A rotary weed cutter carries two free-swinging knives that fold back when they hit a stone. The part wanted is one such knife.

- It turns on a fixed sleeve of 15.6 mm outside diameter, 163 mm from the rotor's axis, in a gap 3.6 mm high between the rotor and a flange.
- Rotor speed is 3,000 rpm, always the same way.
- Its tip must sweep a radius of at least 210 mm. A wall stands at 236 mm, and 10 mm must stay free.
- Folded inward, it must miss a hub of 35 mm radius.
- It should give a second cutting edge before it needs sharpening.
- It works in wet grass with sand and stones, and 40 are needed a year.

An edge that meets stones needs hard, tough steel: 450 HB wear plate, 3 mm thick, which leaves 0.6 mm of play in the gap. The outline is laser-cut, and both long edges are ground to 25°. When one is blunt, the knife is turned over.

It reaches 55 mm from the pivot and is 36 mm wide, so its corner sweeps √(218² + 18²) = 219 mm, 17 mm inside the wall, or 15 mm as it swings. Folded inward, the tip stops 108 mm from the axis.

The 16 mm hole has 0.4 mm of play on the sleeve, so the knife swings even when dirty. The knife weighs 46 g, with its centre at 183 mm: 0.046 × 314² × 0.183 = 830 N. Beside the hole about 41 mm² of steel is left after grinding, which gives 20 MPa.

CAD program (FreeCAD, mm):

```python
"""Knife."""

import math

import FreeCAD as App
import Part
from FreeCAD import Vector

KNIFE = (55, 36, 3)
KNIFE_BEVEL = 25

reach, width, t = KNIFE
top = width / 2 - t / math.tan(math.radians(KNIFE_BEVEL))

profile = Part.Face(Part.makePolygon([
    Vector(-width / 2, -width / 2, 0),
    Vector(-width / 2, width / 2, 0),
    Vector(-width / 2, top, t),
    Vector(-width / 2, -top, t),
    Vector(-width / 2, -width / 2, 0),
]))
piece = profile.extrude(Vector(reach + width / 2, 0, 0))
piece = piece.cut(Part.makeCylinder(16 / 2, t + 2, Vector(0, 0, -1)))

result = piece
Part.show(result)
```
